- Closes the round access opening at the elbow end of a paint robot's hollow arm. Fitters reach the joint's bolts and cables through it.
- Seat: a flat ring, 184 mm outside and 152 mm inside, with a soft gasket 1.2 mm thick as fitted.
- Air inside stands at 2 kPa, 4 at most, and must not leak noticeably.
- Overspray, solvent wiping, occasional knocks.
- It rides near the top of a moving arm, so mass counts a little.
- Nothing limits the height outside within 20 mm.
- Yearly need: 200.

A flat disc is enough, since the load is small. At 4 kPa a 4.76 mm plate sees 1.24 × 0.004 × 84.5² / 4.76² = 1.6 MPa. The thickness is there for the gasket: a thin sheet would bow up between its screws and leak.

Eight M5 screws on a 169 mm circle stand 65 mm apart. The circle lies near the middle of the seat's 16 mm ring, so the gasket seals on both sides of each hole. The disc matches the seat's 184 mm, with no lip to catch paint.

Aluminium 5052 doesn't rust where wiping wears the paint through, and the disc weighs about 0.34 kg, a third of steel. It is laser-cut with its holes in one go, deburred for the hands that lift it off, and painted. A cast cover would need a pattern and milling, and would close the opening no better.

The model, in CadQuery:

```python
"""Elbow hub cover."""

import cadquery as cq

PLATE = 4.76
CLEAR = {3: 3.4, 4: 4.5, 5: 5.5, 6: 6.6, 8: 9, 10: 11, 12: 13.5, 16: 17.5, 20: 24}

result = (
    cq.Workplane("XY")
    .circle(184 / 2)
    .extrude(PLATE)
    .faces(">Z")
    .workplane(origin=(0, 0, PLATE))
    .polarArray(169 / 2, 180 / 8, 360, 8)
    .hole(CLEAR[5])
)
```
